Two jaws of a small gripper must slide straight towards each other, and this part guides them. Heights are from the front face of the gripper's body, 22 × 30 mm; the jaws move along the 30.

Each jaw has a foot 11.94 mm wide, 7.94 high and 14.4 long, its underside at 3.53 mm, and an 8 mm wide leg above it. It travels 4 mm, and its foot may run out past the end. Fingers sweep across from 15 mm up. A grip of 40 N acts 24 mm above the foot's middle.

From the body stand a bronze nose, 8.97 mm across and 3.1 high, in the centre, a 2.5 mm dowel, 3 high, at 8.4 across and -5.5 along, and four M2.5 bolts, 5 high, at ±8.3 and ±12. A 5 mm thick cam, which runs in forks in the jaws, dips to 0.2 mm and is 22.4 long at 3.5. End covers and a side switch need M2 threads: the covers at ±8.3 across and 10.5 mm up, the switch at ±8.5 along and 5 mm up. Clean, indoor; 40 a year.

The jaws need a T-slot. About 13 mm of foot stays in the slot, with its pressure centred some 9 mm apart, so 40 N × 24 mm becomes roughly 110 N towards each end, and wear matters more than strength. I mill the head from 7075-T6 and hard anodise it, and the slot runs greased.

The slot is milled 12.03 mm wide and 8.03 mm high, because the coat takes up about 0.03 mm, as it does in the bore. That leaves 12 × 8 mm, which gives the feet 0.06 mm of play each way; a slot milled to 12 × 8 would leave them only some 0.03 mm. The extra height is taken from the floor, which is milled at 3.47 mm and comes to 3.5 once it and the head's underside are coated, above the bronze nose. The opening is 8.4 mm for the legs, and the lips over the feet are 3 mm thick, or 2.2 at three shallow notches. At 14.5 mm overall the head stays under the fingers.

A well of 5.5 × 24.4 mm through the floor lets the cam sink in, so the gripper needn't be longer. A 9.03 mm bore centres the head on the nose and a dowel hole sets its angle.

The slot is open at both ends, with M2 threads there for the covers and in both sides for the switch.

The part in FreeCAD (millimetres):

```python
"""Gripper head. The T-slot, hard anodised and greased, guides the jaws; the cam sinks into a well in its floor."""

import math
import FreeCAD as App
import Part
from FreeCAD import Vector

G18 = 9.73  # ISO 228 G1/8
TAP_DRILL = {2: 1.6, 2.5: 2.05, 3: 2.5, 4: 3.3, 5: 4.2, 6: 5, G18: 8.8}
LEAD = 0.4  # chamfer of the head's four upright corners
GRIP_W = 22
GRIP_H = 30
GRIP_L = 17
GUIDE_L = 14.5
NOTCH_W, NOTCH_H, NOTCH_Y = 3, 0.8, (-9.5, 0, 9.5)
END_SCREW_X = 8.3
END_SCREW_Z = 10.5
SENSOR_SCREW_Y = 8.5
SENSOR_SCREW_Z = 22
TAB_W = 8
GRIP_GLAND_SEAT = 9
DOWEL_D = 2.5
DOWEL_L = 6
FRONT_DOWEL = (8.4, -5.5)
GRIP_BOLTS = [(x, y) for x in (-8.3, 8.3) for y in (-12, 12)]
GUIDE_FLOOR = 3.5
SLOT_W = 12
SLOT_H = 8
SLOT_COAT = 0.03  # hard anodising takes this off the slot's width and height
WELL_W = 5.5
WELL_L = 24.4
X, Y, Z = Vector(1, 0, 0), Vector(0, 1, 0), Vector(0, 0, 1)


def drill(shape, at, along, d, depth, tapped=0, point=118):
    at = Vector(*at)
    r = (TAP_DRILL[d] if tapped else d) / 2
    shape = shape.cut(Part.makeCylinder(r, depth, at, along))
    if tapped:
        shape = shape.cut(Part.makeCylinder(d / 2, tapped, at, along))
    if point < 180:
        tip = Part.makeCone(r, 0, r / math.tan(math.radians(point / 2)), at + along * depth, along)
        shape = shape.cut(tip)
    return shape


def through(at, along, d, length, tapped=False):
    return (at, along, d, length, length if tapped else 0, 180)


def lead_in(at, along, d, size=LEAD, angle=90):
    return Part.makeCone(d / 2 + size, d / 2, size / math.tan(math.radians(angle / 2)), Vector(*at), along)


def block(x, y, z):
    """A box between the pairs of limits."""
    return Part.makeBox(x[1] - x[0], y[1] - y[0], z[1] - z[0], Vector(x[0], y[0], z[0]))


def upright_edges(box):
    return [e for e in box.Edges if e.BoundBox.ZLength > 0.1]


NECK_W = TAB_W + 0.4
GUIDE_PILOT = GRIP_GLAND_SEAT + 0.03  # 9 H7 once anodised
GUIDE_DOWEL_HOLE = ((*FRONT_DOWEL, 0), Z, DOWEL_D + 0.05, DOWEL_L / 2 + 0.5, 0, 140)
GUIDE_BOLT_HOLES = [((x, y, 0), Z, 2.5, 7, 5.8) for x, y in GRIP_BOLTS]
GUIDE_END_HOLES = [((x, side * GRIP_H / 2, END_SCREW_Z), Y * -side, 2, 5, 4) for x in (-END_SCREW_X, END_SCREW_X) for side in (-1, 1)]
GUIDE_SIDE_HOLES = [through((side * GRIP_W / 2, y, SENSOR_SCREW_Z - GRIP_L), X * -side, 2, (GRIP_W - SLOT_W) / 2, True)
                    for y in (-SENSOR_SCREW_Y, SENSOR_SCREW_Y) for side in (-1, 1)]


def cam_well():
    well = block((-WELL_W / 2, WELL_W / 2), (-WELL_L / 2, WELL_L / 2), (0, GUIDE_FLOOR))
    return well.makeFillet(1.6, upright_edges(well))


part = block((-GRIP_W / 2, GRIP_W / 2), (-GRIP_H / 2, GRIP_H / 2), (0, GUIDE_L))
part = part.makeChamfer(LEAD, upright_edges(part))
part = part.cut(block((-(SLOT_W + SLOT_COAT) / 2, (SLOT_W + SLOT_COAT) / 2), (-GRIP_H, GRIP_H), (GUIDE_FLOOR - SLOT_COAT, GUIDE_FLOOR + SLOT_H)))
part = part.cut(block((-NECK_W / 2, NECK_W / 2), (-GRIP_H, GRIP_H), (GUIDE_FLOOR, GUIDE_L)))
for y in NOTCH_Y:
    part = part.cut(block((-GRIP_W, GRIP_W), (y - NOTCH_W / 2, y + NOTCH_W / 2), (GUIDE_L - NOTCH_H, GUIDE_L)))
part = part.cut(cam_well())
for hole in (through((0, 0, 0), Z, GUIDE_PILOT, GUIDE_FLOOR), GUIDE_DOWEL_HOLE, *GUIDE_BOLT_HOLES, *GUIDE_END_HOLES, *GUIDE_SIDE_HOLES):
    part = drill(part, *hole)
part = part.cut(lead_in((0, 0, 0), Z, GUIDE_PILOT, 0.3))

result = part.removeSplitter()
Part.show(result)
```
